We need the pivot on which a drone's folding propeller blade swings, 400,000 a year. The blade's hub stands on a flat aluminium pillar and has a 3.2 mm bore. A 4.7 mm counterbore starts 3.0 mm above the pillar's face, and the hub's top is at 4.0 mm. The pillar is tapped M2 to a depth of 4.4 mm, with its first 0.8 mm opened to 2.2 mm. The blade must swing freely, yet rise no more than 0.2 mm. It weighs about 1.1 g, with its centre 38 mm from the motor shaft, and turns at up to 11,800 rpm. Owners replace blades themselves, and the joint must not shake loose.

Spin loads the pivot sideways with 0.0011 kg x 0.038 m x (1,236 rad/s)² = 64 N. A plain M2 thread would take that in bending and wear the blade's bore, so this is a shoulder screw.

The shoulder is 3 mm across and 3.2 mm long. It seats on the pillar, and the head stops 0.2 mm above the counterbore's floor, so full tightening never pinches the blade. The side load acts about 1.6 mm up and tips the joint with 102 N mm; roughly 180 N of clamping keeps the shoulder's face shut.

The M2 thread reaches 3.6 mm down. Its run-out under the shoulder falls in the pillar's relief. The head is 4.4 x 1.1 mm with a 1.5 mm hex socket, and liquid thread lock secures it.

C10C steel suits heading in two blows and thread rolling, which wastes almost nothing over 400,000 pieces. Zinc plating protects it outdoors.

The part in CadQuery (millimetres):

```python
"""Blade screw. M2 shoulder screw, fitted with liquid thread lock; z = 0 is the face that seats on the pillar."""

import math

import cadquery as cq

SHOULDER_D, SHOULDER_L, BLADE_THREAD_L, BLADE_HEAD_D, BLADE_HEAD_H, BLADE_SOCKET = 3, 3.2, 3.6, 4.4, 1.1, (1.5, 1.1)

top, head = SHOULDER_L + BLADE_HEAD_H, BLADE_HEAD_D / 2
socket = (
    cq.Workplane("XY", origin=(0, 0, top))
    .polygon(6, BLADE_SOCKET[0] / math.cos(math.pi / 6))
    .extrude(-BLADE_SOCKET[1])
)
result = (
    cq.Workplane("XZ")
    .polyline([(0, -BLADE_THREAD_L), (0.75, -BLADE_THREAD_L), (1, 0.25 - BLADE_THREAD_L), (1, 0), (SHOULDER_D / 2, 0), (SHOULDER_D / 2, SHOULDER_L),
               (head, SHOULDER_L), (head, top - 0.3), (head - 0.3, top), (0, top)])
    .close()
    .revolve(360, (0, 0, 0), (0, 1, 0))
    .cut(socket)
)
```
